A T-shaped radio antenna lies across the tail of a quadcopter, under the lower deck. Something has to hold it there without disturbing its signal. Datum: deck underside, aircraft centre, y aft.
- Antenna: rod 4 mm thick and 206 mm long at y = 122.5, with a box of 12 x 6 x 4.6 mm in the middle. Its lead leaves to the rear. Rubber boots begin 29.2 mm from the middle on each side.
- The deck is flat, 58 mm wide, and ends at y = 125.
- M3 screws pass up at (±23, 117) into posts, and must stay tight. Their heads are 1.65 mm high.
- Flat ground is 9 mm below the deck when the aircraft stands unloaded, and the screw heads must not touch it then.
- The antenna weighs 4 g: 0.4 N at 10 g.
- Production: 600 a year.

The antenna needs a plastic holder, and the load is tiny. Nylon printed from powder makes the stepped pocket without a tool.

The deck closes the top, so the clip is a plate with an open groove: 4.4 mm wide and 4.05 mm deep for the rod, and a pocket of 12.4 x 6.4 x 4.65 mm for the box, which also stops the antenna from sliding sideways. A 3 mm wide gap at the rear lets the lead out.

At 6 mm thick, 1.95 mm of floor remains under the rod and 1.35 mm under the box. With the screw heads, 1.35 mm is left to flat ground. That is little on rough ground, but a thicker clip would leave less.

The clip is 58 mm wide, just inside the boots. Bores of 4.7 mm take metal sleeves, so the screws do not depend on the nylon. The wall between bore and groove is only 0.95 mm; the sleeve carries the screw's force, not this wall.

CAD program (CadQuery, mm):

```python
"""Tail clip. z = 0 is the deck's underside, which closes the dipole's groove."""

import math
import cadquery as cq

POST_X = 23
TAIL_POST_Y = 117
TAIL_HALF_W = 29
PRINT_PLAY = 0.4
BUSH_D = 4.5  # metal sleeves carry the screws' force through the clip
DIPOLE_Y = 122.5
DIPOLE_D = 4
TAIL_CLIP_T = 6

DIPOLE_BOX = (12, 6, 4.6)

front_y = TAIL_POST_Y - 5
back_y = DIPOLE_Y + 3.6
slope = math.atan2(DIPOLE_Y - 5 - front_y, 18 - 14)
bend = 3 * math.tan(slope / 2)  # from the corner to the ends of its 3 mm arc

clip = (
    cq.Workplane("XY")
    .moveTo(0, DIPOLE_Y - 5)
    .lineTo(14, DIPOLE_Y - 5)
    .lineTo(18 - bend * math.cos(slope), front_y + bend * math.sin(slope))
    .tangentArcPoint((18 + bend, front_y), relative=False)
    .lineTo(TAIL_HALF_W - 5, front_y)
    .tangentArcPoint((TAIL_HALF_W, front_y + 5), relative=False)
    .lineTo(TAIL_HALF_W, back_y - 1)
    .tangentArcPoint((TAIL_HALF_W - 1, back_y), relative=False)
    .lineTo(12, back_y)
    .lineTo(9, DIPOLE_Y + 5)
    .lineTo(0, DIPOLE_Y + 5)
    .close()
    .extrude(-TAIL_CLIP_T)
    .mirror("YZ", union=True)
)

groove = (
    cq.Workplane("XY", origin=(0, DIPOLE_Y, 0))
    .rect(80, DIPOLE_D + PRINT_PLAY)
    .extrude(-(DIPOLE_D + 0.05))
)
pocket = (
    cq.Workplane("XY", origin=(0, DIPOLE_Y, 0))
    .rect(DIPOLE_BOX[0] + PRINT_PLAY, DIPOLE_BOX[1] + PRINT_PLAY)
    .extrude(-(DIPOLE_BOX[2] + 0.05))
)
lead = cq.Workplane("XY", origin=(0, DIPOLE_Y + 4, 0)).rect(3, 4).extrude(-4)  # way for the coaxial lead
bushes = (
    cq.Workplane("XY")
    .pushPoints([(POST_X, TAIL_POST_Y), (-POST_X, TAIL_POST_Y)])
    .circle((BUSH_D + PRINT_PLAY / 2) / 2)
    .extrude(-TAIL_CLIP_T)
)

result = clip.cut(groove).cut(pocket).cut(lead).cut(bushes)
```
